Design the plate joining an air cylinder and two guide rods to a welding head. Datum: cylinder axis; x right, y back, mm.

Above:
- M10 rod end, 22 long; nut and 20 mm washer 7 high together, flush on top, floating 0.5; 36 mm retaining ring sunk 1, three M3 from below on a 30 circle.
- 12 mm guide rods at x ±37, M6 from below.
- M4: (0, 38), (-20, -39), (10, -39).

Below:
- Head: 40 mm spigot, 2 high, bored 30 deep enough for the rod end, which stands 10 out below the plate; four M5 on a 52 circle at 45°.
- Junction box: M4 at (±12, 47).
- Over-travel stop at (0, 62), on one head an M5-screwed extension.

A 14 mm line bush sits at (-39, -37).

Room: identical plates pass at 100 pitch; stay within y -48 and 72, and within 52 wide behind y 57.

Load: 483 N down, 415 N up; over-travel puts 483 N on the stop. Indoor, 48 a year.

The push runs from the nut through the pocket's floor to the head's face just outside the spigot, a step of only about 10 mm, so outside that floor the plate sees serious bending only when the over-travel stop is hit. That case is 483 N × 62 mm = 30 N·m. Across the guide rods about 31 mm of full-thickness metal remains: 30,000 / (31 × 12² / 6) = 40 MPa.

I mill it from 12 mm 7075-T6. The nut pocket is 21 mm wide and 7 mm deep. With the 2.5 mm spigot recess below, only 2.5 mm of floor is left under the washer. Its shear is 483 / (π × 21 × 2.5) = 2.9 MPa. Its bending is greater: with the whole push at the edge of the 12 mm rod hole, 4.5 mm inside the pocket's wall, it is 483 × 4.5 / (π × 21 × 2.5² / 6) = 32 MPa, and the strong alloy suits that thin floor.

The width is 97 mm, leaving 3 mm to the next plate. The tail tapers to 20 mm at y 69, so it enters the 52 mm space and still carries the stop.

The rod seats are 12.5 mm across, half a millimetre loose. The rods take their spacing from their bushes and are then screwed tight.

The model, in OpenSCAD:

```openscad
// Yoke.

$fn = 96;

CLEARANCE = [[3, 3.4], [4, 4.5], [5, 5.5], [6, 6.6], [8, 9], [10, 11]];
COUNTERBORE = [[3, 6.5], [4, 8], [5, 10], [6, 11], [8, 15], [10, 18]];
LEAD_IN = 0.5;
THIN_NUT = 5;
ROD_WASHER = 2;
WAY_D = 14;
STOP_Y = 62;
CYL_ROD = 12;
GUIDE_X = 37;
GUIDE_D = 12;
GUIDE_SEAT = 1;
YOKE_T = 12;
YOKE_W = 97;
YOKE_FRONT = 47;
YOKE_SIDE = 22;
YOKE_TAIL = 69;
YOKE_TIP = 10;
YOKE_WAY = [-39, -37];
RETAINER_D = 36;
RETAINER_PCD = 30;
NUT_ROOM = 21;
NUT_SINK = THIN_NUT + ROD_WASHER;
RETAINER_SINK = 1;
SCALE_Y = 38;
FIN_SCREWS = [-20, 10];
FIN_SCREW_Y = -39;
NECK_PCD = 52;
REGISTER = 40;
REGISTER_H = 2;
SOCKET_PLAY = 0.1;
JUNCTION_SCREWS = [12, 47];

eps = 0.01;
through = YOKE_T + eps;

function polar(r, angle) = [r * cos(angle), r * sin(angle)];

function circle_of(pcd, count, start) =
    [for (k = [0 : count - 1]) polar(pcd / 2, start + 360 * k / count)];

// Turns cuts that go up from the underside into cuts that go down from the top.
module from_top() {
    translate([0, 0, YOKE_T]) mirror([0, 0, 1]) children();
}

module drill(d, points, depth) {
    for (p = points)
        translate([p.x, p.y, -eps]) cylinder(d = d, h = depth + eps);
}

// A cut of 90 degrees that starts d across.
module taper(d, points, depth) {
    for (p = points)
        translate([p.x, p.y, -eps])
            cylinder(d1 = d + 2 * eps, d2 = d - 2 * depth, h = depth + eps);
}

// A reamed or bored hole with its lead-in.
module seat(d, points, depth) {
    drill(d, points, depth);
    taper(d + 2 * LEAD_IN, points, LEAD_IN);
}

module counterbore(m, points, depth, sink = undef) {
    drill(lookup(m, CLEARANCE), points, depth);
    drill(lookup(m, COUNTERBORE), points, is_undef(sink) ? m + 0.5 : sink);
}

JUNCTION_HOLES = [for (s = [-1, 1]) [s * JUNCTION_SCREWS[0], JUNCTION_SCREWS[1]]];
GUIDES = [for (s = [-1, 1]) [s * GUIDE_X, 0]];

half = YOKE_W / 2;

module yoke() {
    difference() {
        linear_extrude(YOKE_T)
            polygon([
                [-half, -YOKE_FRONT], [half, -YOKE_FRONT], [half, YOKE_SIDE],
                [YOKE_TIP, YOKE_TAIL], [-YOKE_TIP, YOKE_TAIL], [-half, YOKE_SIDE]
            ]);
        drill(CYL_ROD, [[0, 0]], through);
        seat(REGISTER, [[0, 0]], REGISTER_H + 0.5);
        from_top() {
            drill(RETAINER_D + SOCKET_PLAY, [[0, 0]], RETAINER_SINK);
            drill(NUT_ROOM, [[0, 0]], NUT_SINK);
            drill(GUIDE_D + 0.5, GUIDES, GUIDE_SEAT);  // the rods find their places from the bushes, and are then screwed tight
        }
        counterbore(6, GUIDES, through);
        counterbore(3, circle_of(RETAINER_PCD, 3, 90), through, 6);
        drill(5, circle_of(NECK_PCD, 4, 45), through);
        drill(4, concat([[0, SCALE_Y]], [for (x = FIN_SCREWS) [x, FIN_SCREW_Y]], JUNCTION_HOLES), through);
        drill(WAY_D, [YOKE_WAY], through);
        from_top() counterbore(5, [[0, STOP_Y]], through);
    }
}

yoke();
```
